Along each side of a linear stage's 550 mm aluminium body runs an open slot, which this coloured strip closes flush, pressed in by hand and held without screws or glue. Measured inwards from the body's side face, the slot is a recess 15 wide and 1.2 deep, then a throat 8 wide down to 6.5, then a chamber 12 wide down to 9. Nothing loads the strip but handling and dry workshop dust, both profiles vary by a few tenths, and the yearly need is 2,000.

It should snap in by thumb and stay, so the section is a flat face with two springy legs. PVC extrudes to such a section in colour and needs only cutting to length, here 549.

The face is 14.6 wide and 1.2 thick, with 0.2 of play a side in its recess. The legs are 0.8 thick. Each barb stands 0.3 beyond the throat's edge, so a leg bends 0.3 over its free 5.6 on the way in: a strain of 3 x 0.8 x 0.3 / (2 x 5.6²) = 1.15 %, which PVC takes.

The barbs have sloped backs rather than square hooks. They wedge under the throat's lips at slightly different depths, and so take up what the two profiles vary. Sloped noses lead the legs in, and the tips end at 8.5, clear of the slot's floor by 0.5.

CAD program (FreeCAD, mm):

```python
"""Strip."""

import math

import FreeCAD as App
import Part
from FreeCAD import Vector

BASE_LEN = 550
SIDE_X = 74.5
STRIP_W = 15
STRIP_T = 1.2
STRIP_LEN = BASE_LEN - 1
STRIP_THROAT = 8
STRIP_LIP_X = 68
STRIP_PLAY, STRIP_LEG_T, BARB, BARB_NOSE = 0.2, 0.8, 0.3, 1.7
ALONG = Vector(0, 1, 0)


def outline(corners):
    """A face through the corners (x, z, radius)."""
    points = [Vector(x, 0, z) for x, z, radius in corners]
    bends = []
    for i, (x, z, radius) in enumerate(corners):
        point = points[i]
        if radius == 0:
            bends.append([point])
            continue
        before = (points[i - 1] - point).normalize()
        after = (points[(i + 1) % len(points)] - point).normalize()
        half_angle = before.getAngle(after) / 2
        setback = radius / math.tan(half_angle)
        middle = point + (before + after).normalize() * (radius / math.sin(half_angle) - radius)
        bends.append([point + before * setback, middle, point + after * setback])

    edges = []
    for i, bend in enumerate(bends):
        edges.append(Part.LineSegment(bends[i - 1][-1], bend[0]).toShape())
        if len(bend) == 3:
            edges.append(Part.Arc(*bend).toShape())
    return Part.Face(Part.Wire(edges))


def symmetric(half):
    """A face from the corners of its right half, listed from bottom to top."""
    return outline(half + [(-x, z, radius) for x, z, radius in reversed(half)])


def strip_section():
    """A flat face with two barbed legs, which snap behind the lips of the base's side slot. The barbs' sloped backs take up what both profiles stray."""
    throat, lip = STRIP_THROAT / 2, STRIP_LIP_X - SIDE_X
    leg, edge, tip = throat - STRIP_PLAY, STRIP_W / 2 - STRIP_PLAY, lip - BARB - BARB_NOSE
    return symmetric([(leg - STRIP_LEG_T, -STRIP_T, 0.4), (leg - STRIP_LEG_T, tip, 0.2), (leg - 0.2, tip, 0.2), (throat + BARB, lip - BARB, 0),
                      (leg, lip + STRIP_PLAY, 0), (leg, -STRIP_T, 0), (edge, -STRIP_T, 0), (edge, 0, 0.4)])


strip = strip_section().extrude(ALONG * STRIP_LEN)

result = strip
Part.show(result)
```
